A boat's rigid sail stands on this upright shaft and turns with it. Heights are in mm above the keel. Two taper roller bearings of 80 bore and 29 width sit at 693 to 722 and 1,167.5 to 1,196.5, with 80 mm lip seals at 675 to 686 and 1,205 to 1,226. A drive hub of 75 bore and 20 mm keyway spans 571 to 655. The sail's hub, 78 bore with a like keyway, spans 1,228 to 1,305, with four M12 retaining screws at 1,268, spaced evenly and 45 degrees off the keyway. Above it a bush of 71 bore, with a 45-degree cone at its foot, reaches 1,440. A slip ring hangs at 558 on three M4 on a 60 circle, with a 49.7 spigot. A cable runs down inside, past a sealing plug with a 47 x 3 O-ring at 1,250. Loads are 1.3 kN sideways at 2,910, 800 N·m of torque and under 1 kN of weight. Salt water; 24 a year.

Seals run on it and rain reaches its top, so the shaft is 316 stainless steel, turned from hollow bar 882 mm long. Between the bearings it is 90 mm thick, and its two shoulders locate the cones. From there it steps down both ways, so each part slides on from its own end. The seal lands are 79.9 mm, so the pressed cones pass over them.

The sail's bush fits a 70.85 mm pintle closely and stands on a cone below it. The hub above the seals gets a looser 77.5 mm spigot, so the bush carries the moment and the hub only the torque, by a 20 by 70 mm key.

The weakest section is at 1,268 mm, where the holes for the retaining screws and the key's seat lie at one height. There 1.3 kN × 1.64 m = 2.1 kN·m acts on about 20,000 mm³, or roughly 105 MPa, about half of yield.

The bore is 50 mm, opened to 52 for the O-ring and to 54 past the retaining screws' holes, so that their edges can't cut the ring on its way in.

CAD program (CadQuery, mm):

```python
"""Sail shaft. Drawn at its height above the keel."""

import math
import cadquery as cq

CLEAR = {3: 3.4, 4: 4.5, 5: 5.5, 6: 6.6, 8: 9, 10: 11, 12: 13.5, 16: 17.5}  # clearance holes, ISO 273
PITCH = {3: 0.5, 4: 0.7, 5: 0.8, 6: 1, 8: 1.25, 10: 1.5, 12: 1.75, 16: 2, 20: 2.5}
TIGHT = 0.02
KEYS = {6: (6, 3.5, 2.8), 8: (7, 4, 3.3), 20: (12, 7.5, 4.9)}  # DIN 6885, by width: height, depth in the shaft, depth in the hub
DECK_Z = 1100
SAIL_FOOT_Z = 1320
SPAR_D = 92
SPAR_WALL = 7
SPAR_SOCKET = 15
SPAR_BUSH_BORE = 71
SPAR_BUSH_LEAD = 3
HUB_Z = 1228
HUB_SCREW_Z = 1268
HUB_SCREW_TURN = 45
SOCKET_Z = SAIL_FOOT_Z - SPAR_SOCKET
SPAR_BORE = SPAR_D - 2 * SPAR_WALL
LIMITER_T = 2.5
FOOT_Z = DECK_Z + LIMITER_T
FOOT_CUP_SEAT = 94
MAST_BEARING = (80, 125, 29, 29, 22)  # 32016: bore, outside, width, cone, cup
SLEEVE_Z = 690
CAP_SPIGOT = 3.5
CAP_SHIM_T = 0.5
SHAFT_D, SHAFT_BORE, SHAFT_Z, SHAFT_TOP_Z, SEAL_LAND_D, SEAL_LEAD, SAIL_KEY = 90, 50, 558, 1440, 79.9, 3, (20, 70)
PINTLE_PLAY, SPIGOT_PLAY = 0.15, 0.5  # the spar's bush fits closely, with room to swell; the hub stands clear of the shaft
PLUG_L = 200
O_RING_AT = -190
O_SEAT_D, O_RELIEF_D = 52, 54  # the wider bore lets the O-ring pass the retaining screws' holes unsqueezed
SEAT_Z = 478
ARM_T = 12
SLEW_H = 85
DRIVE_BORE = 75
DRIVE_PLAY = 0.04
DRIVE_HUB_L = 84
DRIVE_SPIGOT = 4
SLIP_PCD = 60
SLIP_TAP = 8
SLEW_Z = SEAT_Z + ARM_T
DRIVE_HUB_Z = SLEW_Z + SLEW_H - DRIVE_SPIGOT


def ring_of(diameter, count, start=0.0):
    return [(diameter / 2 * math.cos(a), diameter / 2 * math.sin(a)) for a in (math.radians(start + 360 * k / count) for k in range(count))]


def turned(points):
    """A round piece, from the (diameter, height) corners of its half section."""
    return cq.Workplane("XZ").polyline([(d / 2, z) for d, z in points]).close().revolve(360, (0, 0, 0), (0, 1, 0))


def tapped_hole(size, thread, drilled):
    """A blind tapped hole from z = 0 down, with the drill's point."""
    core = round(size - PITCH[size], 1)
    return turned([(0, 0), (size, 0), (size, -thread), (core, -thread), (core, -drilled), (0, -drilled - 0.3 * core)])


HUB_KEY_Z = (HUB_Z + SOCKET_Z) / 2


def key_seat(diameter, key, z):
    """In a shaft, on its +x side."""
    floor = diameter / 2 - KEYS[key[0]][1]
    return cq.Workplane("YZ", origin=(floor, 0, z)).slot2D(key[1], key[0], 90).extrude(2 * key[0])


LOWER_CUP_Z, UPPER_CUP_Z = SLEEVE_Z + CAP_SPIGOT - CAP_SHIM_T, FOOT_Z + FOOT_CUP_SEAT
LOWER_CONE_Z, UPPER_CONE_Z, DRIVE_KEY_Z, DRIVE_SEAT_Z = LOWER_CUP_Z + MAST_BEARING[2], UPPER_CUP_Z - MAST_BEARING[2], DRIVE_HUB_Z + DRIVE_HUB_L / 2, DRIVE_HUB_Z + DRIVE_HUB_L + 5
SPIGOT_D, PINTLE_D, DRIVE_SEAT_D, CONE_SEAT_D = SPAR_BORE - SPIGOT_PLAY, SPAR_BUSH_BORE - PINTLE_PLAY, DRIVE_BORE - DRIVE_PLAY, MAST_BEARING[0] + TIGHT
BUSH_SEAT = [(d, SOCKET_Z + SPAR_BUSH_LEAD - (d - SPAR_BUSH_BORE) / 2) for d in (SPIGOT_D, PINTLE_D)]  # the cone that the sail stands on
SHAFT_OUTSIDE = [(DRIVE_BORE - 6, SHAFT_Z), (DRIVE_SEAT_D, DRIVE_HUB_Z), (DRIVE_SEAT_D, DRIVE_SEAT_Z), (SEAL_LAND_D - 2, DRIVE_SEAT_Z), (SEAL_LAND_D, DRIVE_SEAT_Z + 4), (SEAL_LAND_D, LOWER_CUP_Z),
                 (CONE_SEAT_D, LOWER_CUP_Z), (CONE_SEAT_D, LOWER_CONE_Z), (SHAFT_D, LOWER_CONE_Z), (SHAFT_D, UPPER_CONE_Z), (CONE_SEAT_D, UPPER_CONE_Z), (CONE_SEAT_D, UPPER_CUP_Z),
                 (SEAL_LAND_D, UPPER_CUP_Z), (SEAL_LAND_D, HUB_Z - SEAL_LEAD), (SPIGOT_D, HUB_Z), *BUSH_SEAT, (PINTLE_D, SHAFT_TOP_Z - 6), (PINTLE_D - 4, SHAFT_TOP_Z)]
O_RING_Z = SHAFT_TOP_Z + O_RING_AT
SHAFT_INSIDE = [(SHAFT_BORE, SHAFT_Z), (SHAFT_BORE, SHAFT_TOP_Z - PLUG_L - 2), (O_SEAT_D, SHAFT_TOP_Z - PLUG_L - 2), (O_SEAT_D, O_RING_Z + 6), (O_RELIEF_D, O_RING_Z + 10), (O_RELIEF_D, SHAFT_TOP_Z - 2), (O_RELIEF_D + 2, SHAFT_TOP_Z)]
SLIP_SCREWS = ring_of(SLIP_PCD, 3, 60)

shaft = (
    turned(SHAFT_OUTSIDE + SHAFT_INSIDE[::-1])
    .cut(key_seat(DRIVE_BORE, SAIL_KEY, DRIVE_KEY_Z))
    .cut(key_seat(SPAR_BORE, SAIL_KEY, HUB_KEY_Z))
)

hole = tapped_hole(4, SLIP_TAP, SLIP_TAP + 3).rotate((0, 0, 0), (1, 0, 0), 180)
for x, y in SLIP_SCREWS:
    shaft = shaft.cut(hole.translate((x, y, SHAFT_Z)))

screw_hole = cq.Workplane("YZ", origin=(0, 0, HUB_SCREW_Z)).circle(CLEAR[12] / 2).extrude(SHAFT_D / 2, both=True)
for turn in (0, 90):
    shaft = shaft.cut(screw_hole.rotate((0, 0, 0), (0, 0, 1), HUB_SCREW_TURN + turn))

result = shaft
```
